We need the core of a rudder for a light unmanned aircraft. Glass cloth will be bonded to both its flat sides afterwards and carries the bending.

Datum is the hinge axis, at the middle of the fin's height. The fin's skins end level with the axis, 6.3 mm to each side of it. The rudder's sides carry their line on aft, closing by 6.5° a side. The trailing edge is 50 mm behind the axis. Above and below, fixed fittings leave 265 mm.

Two hinges sit 100 mm above and below the middle. Each has a 3 mm leg that points aft and ends 16.6 mm behind the axis. The control horn has a 3 mm peg at the middle, 13 mm behind the axis, which enters 6.4 mm deep from one side.

The rudder swings 25° each way. At top speed the air's moment on it is about 0.03 N m. Weight this far aft has to be balanced in the nose. We make 120 a year.

With cloth on both sides the core only has to keep the faces apart, so rigid foam will do, sawn to a blank and milled to a wedge. It is 262 mm long, 1.5 mm clear at each end, and 1.2 mm thick at the trailing edge.

The front needs care. A square nose 2.6 mm behind the axis would swing 0.2 mm past the hinge line at 25°, to where the fin's skin ends. I bevel it from 4.2 mm back, down to 3.4 mm each side of the middle. Then its nearest corner stays 0.9 mm behind the line.

Hinge legs and peg are bonded into blind holes of 3.1 mm, the hinges' 14.5 mm deep. Round them the foam stays solid. Elsewhere two staggered rows of holes, six of 22 mm and eight of 15 mm, take out about 30 % of the foam, which saves weight at the tail and again in the nose.

The part in build123d (millimetres):

```python
"""Core of the rudder, lying on its side: x runs along the hinge axis from the middle of the fin's height, y aft."""

import math
from build123d import *

FIT = 0.1  # added to the diameter of the holes for hinge legs and peg
RIB = 1.5
PANEL_RIBS = (150, 295, 430, 478, 635, 790)  # of the outer wing, from its inner end; the aileron lies between the first and the last
BOOM_X = 490
FIN_LEAN, FIN_FOOT, FIN_SPAN, CORNER_R = 20, 16, 265, 22
FLAP, FLAP_WEDGE, FLAP_GAP, END_GAP = 50, 6.5, 2.6, 1.5  # chord behind the hinge, half angle, hinge to nose, play at the ends
FLAP_EDGE, FLAP_SHOULDER = 1.2, 4.2  # trailing edge of the core; the nose bevel ends this far behind the hinge
FLAP_HOLES, FLAP_PITCH = ((22, 19), (15, 37)), 25  # lightening holes in the core: diameter and y of two staggered rows
HINGE_D = 3
HINGE_LEG = 14
AILERON_HINGES, ELEVATOR_HINGES, RUDDER_HINGES = (-275, -100, 100, 275), (-325, -100, 100, 325), (-100, 100)
PEG_Y = 13
lean = math.radians(FIN_LEAN)
STAB_HALF = BOOM_X - (FIN_FOOT + FIN_SPAN) * math.sin(lean) - CORNER_R * math.cos(lean)
AILERON_SPAN = PANEL_RIBS[-1] - PANEL_RIBS[0] - RIB
FLAP_SPANS = {"Aileron": AILERON_SPAN - 2 * END_GAP, "Elevator": round(2 * (STAB_HALF - END_GAP)), "Rudder": FIN_SPAN - 2 * END_GAP}
FLAP_HINGES = {"Aileron": AILERON_HINGES, "Elevator": ELEVATOR_HINGES, "Rudder": RUDDER_HINGES}


def wedge(y):
    """Half the thickness of a control surface, y behind its hinge."""
    return FLAP_EDGE / 2 + (FLAP - y) * math.tan(math.radians(FLAP_WEDGE))


def turned(outline, axis=Axis.Z):
    """A solid of revolution from (radius, length) points, about Z or Y."""
    with BuildPart() as body:
        with BuildSketch(Plane.XZ if axis == Axis.Z else Plane.XY):
            Polygon(*outline, align=None)
        revolve(axis=axis)
    return body.part


FLAP_SECTION = [
    (FLAP_GAP, -3.4), (FLAP_SHOULDER, -wedge(FLAP_SHOULDER)), (FLAP, -wedge(FLAP)), (FLAP, wedge(FLAP)), (FLAP_SHOULDER, wedge(FLAP_SHOULDER)), (FLAP_GAP, 3.4),
]
PEG_D = 3
PEG_HOLE = 7.6
HINGE_HOLE = HINGE_LEG + 0.5


def flap_holes(kind):
    """Where a core is lightened, as (x, y, diameter): all along, but for the horn and the hinges."""
    (large, front), (small, rear) = FLAP_HOLES
    count = int((FLAP_SPANS[kind] - large) / 2 - 3) // FLAP_PITCH
    first = [(k * FLAP_PITCH, front, large) for k in range(-count, count + 1) if k * FLAP_PITCH not in (0, *FLAP_HINGES[kind])]
    return first + [((k + 0.5) * FLAP_PITCH, rear, small) for k in range(-count, count)]


def drilled(d, depth):
    """A blind hole down z that ends in the drill's point."""
    add(turned([(0, 0), (0, -depth - 0.3 * d), (d / 2, -depth), (d / 2, 0)]), mode=Mode.SUBTRACT)


kind = "Rudder"

with BuildPart() as flap:
    with BuildSketch(Plane.YZ):
        Polygon(*FLAP_SECTION, align=None)
    extrude(amount=FLAP_SPANS[kind] / 2, both=True)
    with BuildSketch():
        for x, y, d in flap_holes(kind):
            with Locations((x, y)):
                Circle(d / 2)
    extrude(amount=FLAP, both=True, mode=Mode.SUBTRACT)
    for x in FLAP_HINGES[kind]:
        with Locations(Plane((x, FLAP_GAP, 0), z_dir=(0, -1, 0)).location):
            drilled(HINGE_D + FIT, HINGE_HOLE)
    with Locations(Plane((0, PEG_Y, -wedge(PEG_Y) - 1), z_dir=(0, 0, -1)).location):
        drilled(PEG_D + FIT, PEG_HOLE)

result = flap.part
```
